A measuring probe sits at the end of a thin boom, and a joint is needed between the two. Four a year. Datum: the boom tube's end, on its axis.

- Boom: aluminium tube, 12 mm outside.
- Probe: 0.3 kg, its centre 85 mm beyond the tube's end, on a hollow stem with an M8 × 1 thread. The stem's end lies 2 mm beyond the tube.
- A 5 mm post crosses the axis 10.3 mm before the tube's end, tilted 35 degrees from square, its head toward the boom's root. It holds the folded boom down. Its shoulder widens to 6 mm and needs a seat 10 mm from the axis, measured along the post.
- Two thin leads run from the stem into the tube.
- 10 g at launch; vacuum.

The tilted post decides the length. It enters and leaves an 18 mm body over nearly 20 mm of its length, so the socket for the tube is 28 mm deep and surrounds the crossing completely.

I turn the collar from 6061-T6, the family of metal the tube is made of, so heat moves both alike. The socket is 12.1 mm, which leaves 0.05 mm all round for adhesive. The post's 5.1 mm hole is drilled through afterwards, so the post also pins collar and tube together. A 6.1 mm mouth ends in the drill's cone, which seats the shoulder.

Beyond the tube, 10 mm of solid is threaded M8 × 1 and gives the stem 8 mm of grip. The thread's bore lets the leads through.

The outside tapers to 13 mm at the nose. There, 29 N at 75 mm gives 2.2 N m on 185 mm³, or 12 MPa.

The part in CadQuery (millimetres):

```python
"""Probe collar."""

from math import cos, radians, sin, sqrt, tan
import cadquery as cq

HALF = 280
RELEASE_Z, RELEASE_SIZE, RELEASE_CUP_D = -109, (30, 12, 8), 9
COLUMN_SIDE = 60
FORK_BACK = 20
OPEN_ANGLE = 30
UPPER_FOLD = 82
UPPER_PIN_Z = 550
UPPER_PIN_R = COLUMN_SIDE / 2 + FORK_BACK
TUBE_D = 12
UPPER_LENGTHS = (445, 343)
COLLAR_D, COLLAR_LENGTH, COLLAR_SOCKET, COLLAR_NOSE = 18, 38, 28, 8
POST_D = 5
POST_SHANK_D = 6
POST_HEAD_D = 8
POST_SLANT = 35
BALL_LIFT = RELEASE_SIZE[2] - RELEASE_CUP_D / 2 + POST_HEAD_D / sqrt(2)  # a post's ball in its cup, over the release unit's base
STEM_D = 8


def polar(radius, angle):
    return radius * cos(radians(angle)), radius * sin(radians(angle))


def drill_point(d):
    return d / 2 / tan(radians(59))


FOLDED_BEND = cq.Vector(UPPER_PIN_R, UPPER_PIN_Z) + cq.Vector(*polar(UPPER_LENGTHS[0], OPEN_ANGLE - UPPER_FOLD))
POST_DEPTH = FOLDED_BEND.x - HALF - BALL_LIFT  # folded, the ball lies in the release unit's cup
UPPER_POST_BACK = UPPER_LENGTHS[1] - (FOLDED_BEND.y - RELEASE_Z) - POST_DEPTH * tan(radians(POST_SLANT))
UPPER_POST_SEAT = 10
POST_HOLE_REACH = 14

COLLAR_END = COLLAR_LENGTH - COLLAR_SOCKET

# The post's hole, and the wider mouth whose cone takes its shoulder.
hole_d, mouth_d = POST_D + 0.1, POST_SHANK_D + 0.1
post_hole = (
    cq.Workplane("XZ")
    .polyline([
        (0, -POST_HOLE_REACH),
        (mouth_d / 2, -POST_HOLE_REACH),
        (mouth_d / 2, -UPPER_POST_SEAT),
        (hole_d / 2, -UPPER_POST_SEAT + drill_point(mouth_d - hole_d)),
        (hole_d / 2, POST_HOLE_REACH),
        (0, POST_HOLE_REACH),
    ])
    .close()
    .revolve(360, (0, 0, 0), (0, 1, 0))
    .rotate((0, 0, 0), (1, 0, 0), POST_SLANT - 90)
    .translate((0, 0, -UPPER_POST_BACK))
)

socket, rim = TUBE_D / 2 + 0.05, COLLAR_D / 2
collar = (
    cq.Workplane("XZ")
    .polyline([
        (socket, -COLLAR_SOCKET),
        (rim - 1.5, -COLLAR_SOCKET),
        (rim, 4 - COLLAR_SOCKET),
        (rim, COLLAR_END - COLLAR_NOSE),
        (STEM_D / 2 + 2.5, COLLAR_END),
        (STEM_D / 2, COLLAR_END),
        (STEM_D / 2, 0),
        (socket, 0),
    ])
    .close()
    .revolve(360, (0, 0, 0), (0, 1, 0))
    .cut(post_hole)
)

result = collar
```
